- Closes the outer end of a bearing seat in an iron robot arm, against oil mist and washing.
- Seat: bore Ø94.98 mm. The arm's machined end face, Ø111 mm, is the datum; the bearing's outer ring begins 8 mm inside it.
- Turning inside: a lock nut Ø80 that stands 1 mm out of the face, and a Ø60 shaft end that stands 3 mm out.
- The cap bears no load. It comes off when the bearing's preload is reset.
- Hall temperature 0 to 50 °C.
- 300 a year.

With no load to carry, the cap needs only a tight fit, room for the nut and a hold for a puller. I press it in, so the arm needs no screw holes round the bearing. It is turned from 6061 bar, which needs no mould for 300 a year, and painted.

The spigot is 95.07 mm, or 0.09 mm over the bore. Aluminium shrinks more than iron: 20 K below assembly temperature it loses about 0.02 mm of that, so the cap stays tight. The spigot is 6 mm long and ends 2 mm short of the bearing.

Inside, an 84 mm pocket reaches 6 mm beyond the arm's face. That leaves 2 mm round the nut and 3 mm in front of the shaft. A Ø104 collar stops against the face. It gives a tool nothing to pull on: the face is Ø111, so the collar lies wholly on it, with only a 0.6 mm chamfer open behind its rim. So the cap has an M12 thread, 20 mm deep, in the middle of its outer end, where a slide hammer pulls it off whole to reset the preload. The metal there is 36 mm thick; the drilled hole ends 28.3 mm in, which leaves 7.7 mm in front of the pocket, and the cap stays closed. Outside, the cap tapers to Ø40 at 42 mm.

The part in FreeCAD (millimetres):

```python
"""Elbow cap."""

import FreeCAD as App
import Part
from FreeCAD import Vector

ELBOW_BEARING = (60, 95, 23)
EXTRACTOR_THREAD = (12, 1.75, 20)  # for a slide hammer, in the outer end: diameter, pitch, depth


def turned(points):
    """A solid turned about Z from its (r, z) outline."""
    corners = [Vector(r, 0, z) for r, z in points]
    face = Part.Face(Part.makePolygon(corners + corners[:1]))
    return face.revolve(Vector(0, 0, 0), Vector(0, 0, 1), 360)


def make_elbow_cap():
    d, pitch, depth = EXTRACTOR_THREAD
    r, core, end = d / 2, (d - pitch) / 2, 42
    low = end - depth
    floor = low - 3 * pitch  # the core hole runs on below the thread
    spigot = (ELBOW_BEARING[1] + 0.07) / 2
    inside = 84 / 2
    flange = 104 / 2
    chamfer = 0.6

    cap = turned([
        (inside + chamfer, -6),
        (spigot - chamfer, -6),
        (spigot, -6 + chamfer),
        (spigot, 0),
        (flange - chamfer, 0),
        (flange, chamfer),
        (flange, 9),
        (56 / 2, 22),
        (40 / 2, end),
        (0, end),
        (0, 6),
        (inside, 6),
        (inside, -6 + chamfer),
    ])
    hole = turned([(0, floor - 0.6 * core), (core, floor), (core, low), (r, low), (r, end + 1), (0, end + 1)])
    return cap.cut(hole)


result = make_elbow_cap()
Part.show(result)
```
